Each joint of a robot arm has a safety brake. Without power, a spring throws a bolt out of a small electromagnet and into the path of a turning star, which stops. With power, the motor first turns the star off the bolt, and then the magnet draws the bolt back.

- Magnet: a blind bore of 6 mm, 14 mm deep, with a narrower well behind it for the spring. An anti-remanence shim keeps the drawn bolt from sticking when the power goes.
- Spring: 3.3 mm outside, 0.25 mm wire, pressing on the bolt's rear end with 0.43 to 0.68 N.
- A stop plate faces the magnet, 3 mm from its mouth.
- The star's webs are 1.5 mm thick and pass 0.7 mm from the plate. The drawn bolt must clear them.
- The star pushes sideways with up to 49 N.
- The magnet pulls with about 1.3 N over the full stroke, through the bolt itself.
- The bolt must drop within milliseconds. 140 a year.

The bolt is part of the magnetic circuit, so it has to be soft, low-carbon steel; a hardened pin would pull worse and could stay magnetised. Free-cutting 11SMnPb30 is soft enough and turns cleanly from bar.

At 14 mm it fills the bore and ends flush with the magnet's mouth when drawn, 0.8 mm clear of the webs. Thrown by 3 mm it rests on the plate and still has 11 mm in the bore, which takes the 49 N sideways. The diameter is 5.95 mm, a free fit in 6.

That fit leaves a ring of only 0.5 mm² for air, and a blind bore would hold the bolt back by suction. A 1.5 mm hole right through adds 1.8 mm². It is smaller than the spring's 2.8 mm inside, so the spring keeps its seat. Edges are chamfered 0.3 mm.

The bolt is coated with 15 µm of chemical nickel, over steel turned to 5.92 mm, so that it ends at the 5.95 mm drawn. The arm works outdoors among vines, where this steel rusts if it is left bare, and rust in a gap of 0.025 mm a side can hold the bolt against so weak a spring; the brake then fails to fall in. A coat of only a few µm has pores, and the steel would rust through them. Chemical nickel grows evenly, in the hole as well, and the model's sizes include it. It adds at most 15 µm to each of the magnet's gaps, little beside the stroke of 3 mm.

The model, in build123d:

```python
"""Brake bolt."""

from collections import namedtuple
from build123d import *

RECESS_D = 11
RECESS_STEP = 0.6
BOLT_D = 6
BOLT_L = 14
BOLT_VENT = 1.5  # lets air into the magnet's blind bore, so that the bolt drops freely


def half_section(profile):
    """The face through the corners (diameter, z), to be revolved about z."""
    return Face(Wire.make_polygon([(d / 2, 0, z) for k, (d, z) in enumerate(profile) if (d, z) != tuple(profile[k - 1])]))


def turned(profile, at=Location()):
    return Solid.revolve(half_section(profile), 360, Axis.Z).moved(at)


def stepped(outside, inside=None, edge=0.3):
    """Corners of a turned piece. Both lists run z, diameter, z, diameter, ... z upward; outer corners are chamfered by edge."""
    def run(steps):
        return [(steps[k], steps[k + i]) for k in range(1, len(steps), 2) for i in (-1, 1)]

    points = run(outside) + run(inside or (outside[0], 0, outside[-1]))[::-1]
    profile = []
    for k, (d, z) in enumerate(points):
        before, here, after = (Vector(p[0] / 2, p[1]) for p in (points[k - 1], points[k], points[(k + 1) % len(points)]))
        if d and (here - before).cross(after - here).Z > 0 and min((here - before).length, (after - here).length) > 2.5 * edge:
            profile += [(round(2 * p.X, 3), round(p.Y, 3)) for p in (here + (other - here).normalized() * edge for other in (before, after))]
        else:
            profile.append((round(d, 3), round(z, 3)))
    return profile


def facing(point, way):
    """A place whose z points along way."""
    return Plane(origin=point, z_dir=way).location


def drill(holes):
    """Takes the holes out of the piece that is being built."""
    cutters = []
    for hole in holes:
        profile = [(0, -hole.depth - 0.3 * hole.d), (hole.d, -hole.depth)]
        if hole.thread:
            profile += [(hole.d, -hole.thread_depth), (hole.thread, -hole.thread_depth)]
        if hole.sink:
            profile += [(hole.d, (hole.d - hole.sink) / 2), (hole.sink, 0)]
        if hole.recess:
            profile.append((RECESS_D, RECESS_STEP))  # the rim of the drill's point
        cutters.append(turned([*profile, (profile[-1][0], hole.recess or 1), (0, hole.recess or 1)], facing(hole.at, -hole.way)))
    add(cutters, mode=Mode.SUBTRACT)


def point_of(place, *point):
    return (place * Location(Vector(*point))).position


def way_of(place, *way):
    return point_of(place, *way) - place.position


BOLT_PROFILE = stepped((0, BOLT_D - 0.05, BOLT_L), (0, BOLT_VENT, BOLT_L))  # sizes over 0.015 of chemical nickel; the steel is turned to 5.92
Stop = namedtuple("Stop", "body point way")


def run(body, place, *points):
    """Points (x, y, z) on one body; (x, y, z, way) where the direction is set."""
    return [Stop(body, point_of(place, *p[:3]), way_of(place, p[3]) if p[3:] else None) for p in map(tuple, points)]


profile = BOLT_PROFILE
holes = ()

with BuildPart() as part:
    revolve(half_section(profile), Axis.Z)
    if holes:
        drill(holes)

result = part.part
```
